- Keeps a vise's lead screw from moving forward through its boss when the jaw is opened.
- Datum: the boss's rear face, flat iron round a 19 mm bore. The screw must still turn freely.
- The screw's journal is 16.95 mm in diameter and runs 9.8 mm behind the datum. A 13 mm drive square follows, ending at 29.8 mm.
- A handle socket, 26 mm in diameter, slips on the square. It needs a shoulder to stop against and at least 17 mm of square.
- Pull: the jaw's weight when the vise stands upright, under 100 N. Allow 2 kN for a jaw gummed up with chips.
- The screw may have to come out for service.
- Oil and coolant; 1,500 a year.

A ring pinned across the screw is enough, turned and parted from C45 bar. A nut would need a thread on the journal and a lock against the constant turning both ways.

The ring is 26 mm in diameter, matching the socket that stops against it, with a 17 mm bore. It bears on the boss between the 19 mm bore and its own chamfer at 25 mm. There, 2 kN gives about 10 MPa.

At 10 mm long it has room for a 5 mm cross hole at mid-length, with 2.5 mm of steel either side. A 24 mm pin bears on 3.5 mm of wall at each end, or 2,000 / (5 × 7) = 57 MPa. Set 0.3 mm off the boss so that the screw turns freely, the ring ends at 10.3 mm and leaves 19.5 mm of square. A spring pin can be driven out again for service.

The model, in CadQuery:

```python
"""Collar; z = 0 is its front face, 0.3 mm behind the boss's rear face."""

import cadquery as cq

JOURNAL_D = 17
COLLAR_D, COLLAR_T, CROSS_PIN_D = 26, 10, 5

cross_pin = (
    cq.Workplane("YZ", origin=(0, 0, COLLAR_T / 2))
    .circle(CROSS_PIN_D / 2)
    .extrude(COLLAR_D / 2 + 1, both=True)
)

collar = (
    cq.Workplane("XY")
    .circle(COLLAR_D / 2)
    .extrude(COLLAR_T)
    .edges("%CIRCLE")
    .chamfer(0.5)
    .faces(">Z")
    .workplane()
    .hole(JOURNAL_D)
    .cut(cross_pin)
)

result = collar
```
